The rod carries an actuator's force out to the machine. It slides 250 mm through a rubber wiper, outdoors, in dust, mud and salt water.

- Force: 2,000 N push and pull, 3,000 N at worst, with the actuator's pins up to 690 mm apart.
- Guide bush bore 30.2 mm; the wiper is made for a 30 mm rod.
- Front end, the datum: a clevis with an M26x1.5 stub that enters 29 mm, tightened to 60 N m against the end face.
- Rear end, 278 mm behind the datum: a bronze nut with an M26x1.5 stub 20 mm long, whose seat for a plastic slider starts at the rod's end face.
- A 16 mm screw turns inside the rod and reaches to 52 mm behind the datum when retracted.

We need 3,000 rods a year.

The screw has to pass inside, so the rod is a tube. Stainless 316 needs no plating that grit could chip under the wiper. The cheaper 304 would pit in salt water, above all where the wiper holds it wet against the rod, and pits wear the wiper's lip. The molybdenum in 316 makes it resist pitting much better, and it is as stiff and as strong as 304. The rod starts as tube drawn to 30.3 mm outside and 24 mm inside, which leaves 0.3 mm on the diameter for grinding, 4 mm all round the screw and little metal to remove.

Stiffness is ample: over the full 690 mm, π² x 200,000 x 23,475 / 690² gives a buckling load of 97 kN. The threads decide the wall. M26 leaves 2 mm outside it, or 176 mm² of metal. Tightening the clevis brings about 11 kN, which is 63 MPa there; the working load of 3,000 N alone is 17 MPa.

Both ends are bored and threaded alike, with 32 mm of thread and a 24.5 mm bore to 36 mm depth, so the rod can't be fitted the wrong way round. The outside is ground centreless along its whole length, since the wiper seals on nearly all of it. The ends carry only small chamfers, to keep broad faces for clevis and slider.

CAD program (OpenSCAD, mm):

```openscad
// Push rod, in stainless steel 316.

$fn = 96;
eps = 0.01;

FINE = 1.5;  // pitch of the threads at both ends
ROD_D = 30;
ROD_BORE = 24;
ROD_L = 278;
ROD_THREAD = 26;  // M26x1.5
ROD_THREAD_L = 32;
ROD_CORE_L = 36;
ROD_FRONT = 0.4;  // chamfers of the outer edges
ROD_REAR = 0.3;

// A round bar along z, with a chamfer at each end.
module turned(d, length, front, rear) {
    r = d / 2;
    rotate_extrude()
        polygon([
            [0, 0],
            [r - front, 0], [r, front],
            [r, length - rear], [r - rear, length],
            [0, length]
        ]);
}

// Threaded hole and its core, going up from z = 0.
module thread_hole() {
    translate([0, 0, -eps]) {
        cylinder(d = ROD_THREAD, h = ROD_THREAD_L + eps);
        cylinder(d = ROD_THREAD - FINE, h = ROD_CORE_L + eps);
    }
}

difference() {
    turned(ROD_D, ROD_L, ROD_FRONT, ROD_REAR);

    translate([0, 0, -eps])
        cylinder(d = ROD_BORE, h = ROD_L + 2 * eps);

    thread_hole();
    translate([0, 0, ROD_L])
        mirror([0, 0, 1])
            thread_hole();
}
```
